Inside a card feeder, a small gear drives the roller that pulls each card out. Quantity: one a year.

Heights are from the flange of the shaft's lower bush; the upper bush's flange is at 13.6 mm. The shaft is 5.92 mm in diameter and may have a flat. The driving gear is acetal, with 38 teeth of module 0.8. Its axis is 22.4 mm away and its teeth lie between 6.7 and 11.7 mm. Below them, a round horn of 20 mm diameter turns on the same axis as the driving gear.

If a card jams, the motor stalls and this gear sees 0.24 N m. It turns a little over twice for each card, starting and stopping every time, and must not slip on the shaft. It runs dry in a closed case. The shaft has to come out again for service.

The centre distance gives 2 × 22.4 / 0.8 − 38 = 18 teeth. That is a small gear with a thread in its hub, so I choose 6061 aluminium. Bare and dry, it wears acetal faster than smooth steel would. At some two turns a card I accept that, but the driving gear's teeth should be looked at whenever the shaft is out.

At stall the tooth force is 0.24 / 0.0072 = 33 N. Over the 5 mm that mesh, the tooth root sees about 27 MPa, a tenth of the alloy's yield.

A 6 mm hub below the teeth holds an M3 set screw, which bears on a flat on the shaft and lets the gear come off again. The hub is 12 mm in diameter, just under the 12.4 mm tooth root, so the hob runs out over it.

The face is 7 mm wide and overlaps the driving gear at both edges. Hub and face make 13 mm, leaving 0.3 mm of end play at each bush. The blank is turned, reamed to 6 mm and hobbed on that bore.

The model, in FreeCAD:

```python
"""Take-away gear. Z = 0 is the hub's lower end, 0.3 mm above the lower bush's flange."""

import FreeCAD as App
import Part
from FreeCAD import Vector
from math import acos, cos, degrees, pi, radians, sin, tan

BACKLASH = 0.12
FEED_MODULE = 0.8
TAKE_AWAY_TEETH = 18
ROLLER_GEAR_T = 7
ROLLER_HUB_D = 12
ROLLER_HUB_L = 6
BUSH_BORE = 6


def polar(r, angle):
    return Vector(r * cos(radians(angle)), r * sin(radians(angle)), 0)


def line(a, b):
    return Part.LineSegment(a, b).toShape()


def arc(a, b, c):
    return Part.Arc(a, b, c).toShape()


def spline(points):
    curve = Part.BSplineCurve()
    curve.interpolate(points)
    return curve.toShape()


def gear_outline(teeth, module):
    """Involute teeth of 20 degrees; one is centred on X."""
    pitch, pressure = module * teeth / 2, radians(20)
    base, tip, root = pitch * cos(pressure), pitch + module, pitch - 1.25 * module

    def involute(a):
        return tan(a) - a

    def half(r):
        return degrees((pi * module / 2 - BACKLASH) / (2 * pitch) + involute(pressure) - involute(acos(min(base / r, 1))))

    low = root + 0.25 * module
    radii = [low + (tip - low) * k / 4 for k in range(5)]
    foot = half(low) + degrees(0.15 * module / root)
    edges = []
    for k in range(teeth):
        middle = k * 360 / teeth
        after = middle + 360 / teeth
        rise = [polar(r, middle - half(r)) for r in radii]
        fall = [polar(r, middle + half(r)) for r in reversed(radii)]
        edges += [
            line(polar(root, middle - foot), rise[0]),
            spline(rise),
            arc(rise[-1], polar(tip, middle), fall[0]),
            spline(fall),
            line(fall[-1], polar(root, middle + foot)),
            arc(polar(root, middle + foot), polar(root, (middle + after) / 2), polar(root, after - foot)),
        ]
    return Part.Face(Part.Wire(edges))


teeth = TAKE_AWAY_TEETH

gear = gear_outline(teeth, FEED_MODULE)
gear.translate(Vector(0, 0, ROLLER_HUB_L))
gear = gear.extrude(Vector(0, 0, ROLLER_GEAR_T))
hub = Part.makeCylinder(ROLLER_HUB_D / 2, ROLLER_HUB_L)
bore = Part.makeCylinder(BUSH_BORE / 2, ROLLER_HUB_L + ROLLER_GEAR_T)

# M3 tapped hole through one wall of the hub, started 1 mm outside it
screw = Part.makeCylinder(3 / 2, ROLLER_HUB_D / 2 + 1,
                          Vector(ROLLER_HUB_D / 2 + 1, 0, ROLLER_HUB_L / 2), Vector(-1, 0, 0))

result = gear.fuse(hub).removeSplitter().cut(bore).cut(screw)
Part.show(result)
```
